Two depth cameras watch the way ahead of a mobile robot, and one mount should hold both so that their angles stay matched. The yearly need is 300.

Take the point midway between the two M4 threads in the frame's floor as datum; the threads are 16 mm either side. Each camera stands on end, 90 mm tall, 25 mm wide and 25 mm deep, and weighs 74 g. The middle of its front face is 40 mm to the side, 56 mm ahead and 64.5 mm up. It is turned outward 25° and tilted upward 7.5°. Its back has two M3 threads, 22.5 mm above and below its middle; a cable plug leaves the back 38 mm above the middle.

The mount sits behind a cover, indoors, and sees stops of 1.5 m/s² and floor joints. The floor screws go in from above.

The bends can hold the angles, so one piece of sheet is enough. I choose 3 mm 5052 aluminium, laser-cut, bent and anodised black. It is light, bends well without cracking, and is stiff enough for two 74 g cameras.

A flat foot carries both floor screws in 4.5 mm holes. From its front, two wings rise, one behind each camera. Each bend line is turned 25° in the foot's outline, which sets the outward angle. Each wing is bent 97.5° instead of 90°, so it leans back and tilts its camera up by 7.5°. No wedge or adjuster is needed, and both cameras share one datum.

A wing is 22 mm wide, narrower than its 25 mm camera. Its flat part is 88 mm long, enough to pass the upper M3 screw but not to cover the plug. Two 3.4 mm holes in each wing take the camera's screws from behind.

The model, in CadQuery:

```python
"""Camera bracket. A foot with two wings that turn the cameras outward and lean them back. The origin is between its two screws."""

import math
import cadquery as cq

PLATE = 4
FLOOR_Z = 32
TUB_Z = FLOOR_Z + PLATE
CAMERA, CAMERA_AT, CAMERA_TOE, CAMERA_PITCH = (25, 25, 90), (40, -514, 100.5), 25, 7.5
CAMERA_HOLES = (-22.5, 22.5)
CAMERA_SHEET = 3
CAMERA_FEET = [(-16, -458), (16, -458)]
CLEAR = {3: 3.4, 4: 4.5, 5: 5.5, 6: 6.6, 8: 9, 10: 11}  # clearance holes


def spot(place, x=0, y=0, z=0):
    return (place * cq.Location((x, y, z))).toTuple()[0]


def bend(r, angle):
    """A point of the wing's bend, in its side view: r from the bend's axis, angle degrees from the foot."""
    a = math.radians(angle)
    return r * math.sin(a), 2 * t - r * math.cos(a)


t, pitch, toe = CAMERA_SHEET, math.radians(CAMERA_PITCH), math.radians(CAMERA_TOE)
turn = cq.Location((0, 0, 0), (0, 0, 1), CAMERA_TOE)
camera = (
    cq.Location((CAMERA_AT[0], CAMERA_AT[1] - CAMERA_FEET[0][1], CAMERA_AT[2] - TUB_Z))
    * turn
    * cq.Location((0, 0, 0), (1, 0, 0), -CAMERA_PITCH)
)
back = cq.Vector(*spot(camera, 0, CAMERA[1]))
root = (
    cq.Location((back.x, back.y, 0))
    * turn
    * cq.Location((0, 2 * t / math.cos(pitch) - (back.z - 2 * t) * math.tan(pitch), 0))
)
inner, outer = spot(root, -11)[:2], spot(root, 11)[:2]

foot = (
    cq.Workplane("XY")
    .polyline([(0, inner[1]), inner, outer, (outer[0] - 8, 12), (0, 12)])
    .close()
    .moveTo(CAMERA_FEET[1][0], 0)
    .circle(CLEAR[4] / 2)
    .extrude(t)
)

# the wing in side view: x toward the camera, y up
fold = 90 + CAMERA_PITCH
side_view = cq.Plane(
    origin=spot(root),
    xDir=(math.sin(toe), -math.cos(toe), 0),
    normal=(-math.cos(toe), -math.sin(toe), 0),
)
wing = (
    cq.Workplane(side_view)
    .moveTo(0, 0)
    .threePointArc(bend(2 * t, fold / 2), bend(2 * t, fold))
    .polarLine(88, fold)
    .polarLine(t, fold + 90)
    .polarLine(88, fold + 180)
    .threePointArc(bend(t, fold / 2), (0, t))
    .close()
    .extrude(11, both=True)
)

# screw holes along the camera's own y
camera_back = cq.Plane(camera * cq.Location((0, CAMERA[1], 0), (1, 0, 0), -90))
holes = (
    cq.Workplane(camera_back)
    .pushPoints([(0, z) for z in CAMERA_HOLES])
    .circle(CLEAR[3] / 2)
    .extrude(2 * t, both=True)
)

bracket = foot.union(wing).cut(holes)
result = bracket.union(bracket.mirror("YZ"))
```
